Two flat leads, each 8 x 1.6 mm, cross a robot's wrist joint as a clock spring of two turns. They need a core to wind on that turns with the wrist, 120° each way, at up to 300°/s. 200 a year.

Heights along the joint's axis, from the wrist's middle plane, in mm:
- Turning with the wrist: a steel ring, 38 bore, open end at 46, floor at 37.5. On the floor are four M3 screw heads, 5.5 across and 3 high, on a 30 circle at 45°, and a rubber grommet, 23 across, in the middle.
- Standing still: a round cup over the ring, 66 inside, ceiling at 56.
- Both leads leave the spring and go down through the grommet, at 2.5 and 5.5 to one side of the axis.
- Where they keep flexing, the leads need a bend radius of about ten times their thickness or more.
- The leads slide on this part, so it mustn't chafe them.
- No room for further screws.

Ten times 1.6 mm is a 16 mm bend radius. A 30 mm core gives the innermost lead 15 + 0.8 = 15.8 mm at its middle, which is as near as matters. The 24 mm bore clears the 23 mm grommet and lets both leads drop through.

The part needs no screws of its own. A 37.6 mm spigot sits in the steel ring, and four slots, 5.9 mm wide, fit over the screw heads, which turn it. The cup's ceiling keeps it in, with 0.4 mm of play.

A thin flange, 65.2 mm across and 1.2 mm thick, lies on the ring's end and forms the floor that the leads roll on, so they never touch the metal beneath. A slot in the core's wall, rounded by 4 mm where the leads turn in, takes them to the grommet.

Spigot, key slots, flange and curved slot in one small piece suit printing in PA12 powder at 200 a year. Tumbling then smooths the surfaces for the leads.

CAD program (CadQuery, mm):

```python
"""J5 cable drum. Printed. It lies in the support ring, whose screw heads turn it with the wrist, and the cup shuts it in; z is measured from the middle plane"""

import cadquery as cq

FORE_HALF = 46
THREAD_HEAD = {3: 5.5, 4: 7, 5: 8.5, 6: 10, 8: 13}
LEAD_IN = 0.5
RING_AT = 32.5
BEARING = (45, 55, 6)
WEB = 5
RING_CIRCLE = 30
RING_SCREW = 3
RING_WALL = 3.5
DRUM_D = 30
DRUM_BORE = 24
CUP_D = 66
CUP_FLOOR = 1.2
CUP_TOP = 57.2
CUP_PLAY = 0.4
GLAND_SLOTS = (2.5, 5.5)  # the split grommet in J5's support ring grips both leads, on the wrist's side of their spring

web, spigot, floor, top = RING_AT + WEB, BEARING[0] / 2 - RING_WALL - CUP_PLAY / 2, FORE_HALF + CUP_FLOOR, CUP_TOP - CUP_FLOOR - CUP_PLAY
near, far = GLAND_SLOTS[0] - 1.2, GLAND_SLOTS[1] + 1.2

drum = (
    cq.Workplane("XZ")
    .polyline([
        (DRUM_BORE / 2, web + CUP_PLAY), (spigot - LEAD_IN, web + CUP_PLAY), (spigot, web + CUP_PLAY + LEAD_IN), (spigot, FORE_HALF), (CUP_D / 2 - CUP_PLAY, FORE_HALF),
        (CUP_D / 2 - CUP_PLAY, floor), (DRUM_D / 2, floor), (DRUM_D / 2, top), (DRUM_BORE / 2, top)])
    .close()
    .revolve(360, (0, 0), (0, 1))
)

screw_heads = (
    cq.Workplane("XY", origin=(0, 0, web))
    .polarArray(RING_CIRCLE / 2, 45, 360, 4)
    .rect(12, THREAD_HEAD[RING_SCREW] + CUP_PLAY)
    .extrude(RING_SCREW + 1)
)

# the leads' way in
way_in = (
    cq.Workplane("XY", origin=(0, 0, floor))
    .polyline([(near, 0), (near, -DRUM_D / 2), (-DRUM_D / 2, -DRUM_BORE / 2), (-DRUM_D / 2, -DRUM_D), (far, -DRUM_D), (far, 0)])
    .close()
    .extrude(CUP_TOP - floor)
    .edges("|Z")
    .edges(cq.selectors.NearestToPointSelector((near, -DRUM_D / 2, (floor + CUP_TOP) / 2)))
    .fillet(4)
)

result = drum.cut(screw_heads).cut(way_in)
```
